- Function: holds a landing leg upright under a drone.
- Leg: tube of 18 mm outside and 16 mm bore; its foot is up to 274 mm below the mounting face.
- Mounting face: flat, with two M4 threads 39 mm apart, on a line (y) through the leg's axis. This axis is the datum.
- Nuts 6.3 mm across stand 1.5 mm proud of that face at x 20, y ±15.5, and at x −6.5, y ±32.
- Landing load: half of an 18.5 kg craft on one leg, 91 N, with 40 N sideways at the foot in any direction.
- Wet grass and grit.
- 48 a year.

The sideways load governs: 40 N × 0.27 m = 11 N m at the root of the leg. A spigot inside the tube takes it. At 15.9 mm outside and 10 mm bore its section modulus is 333 mm³, so the stress is about 32 MPa, low for 6061. It is 30 mm long, with a lead-in and 0.1 mm for adhesive.

Spigot and flange are round about one axis, so the piece is turned from bar in 6061. The flange is 52 mm across and 4 mm thick, which leaves metal outside the two 4.5 mm holes.

A full disc would land on the nuts at x 20, whose centres are only 25 mm from the axis. Two flats milled 32 mm apart put the edge at x 16 and clear them by 0.8 mm. The nuts at y ±32 lie outside the round ends. The 10 mm bore runs right through and saves weight.

The part in build123d (millimetres):

```python
"""Leg socket, drawn upside down: its flange meets the mounting face at z = 0, and the leg points up along z."""

from build123d import *

TUBE_WALL = 1
GLUE_PLAY = 0.1
LEAD_IN = 0.5
M4_CLEAR = 4.5
LEG = 18
SOCKET_D, SOCKET_W, SOCKET_T, SOCKET_SPIGOT, SOCKET_BORE = 52, 32, 4, 30, 10
HANGER_PITCH = 39


def spun(profile):
    """A turned body about z from its (radius, z) corners."""
    with BuildPart(mode=Mode.PRIVATE) as body:
        with BuildSketch(Plane.XZ):
            Polygon(*profile, align=None)
        revolve(axis=Axis.Z)
    return body.part


SOCKET_PIN = LEG - 2 * TUBE_WALL - GLUE_PLAY

r, end = SOCKET_PIN / 2, SOCKET_T + SOCKET_SPIGOT
with BuildPart() as socket:
    add(spun([(SOCKET_BORE / 2, 0), (SOCKET_D / 2, 0), (SOCKET_D / 2, SOCKET_T), (r, SOCKET_T), (r, end - LEAD_IN), (r - LEAD_IN, end), (SOCKET_BORE / 2, end)]))
    Box(SOCKET_W, 2 * SOCKET_D, 3 * end, mode=Mode.INTERSECT)
    with GridLocations(0, HANGER_PITCH, 1, 2):
        Hole(M4_CLEAR / 2)

result = socket.part
```
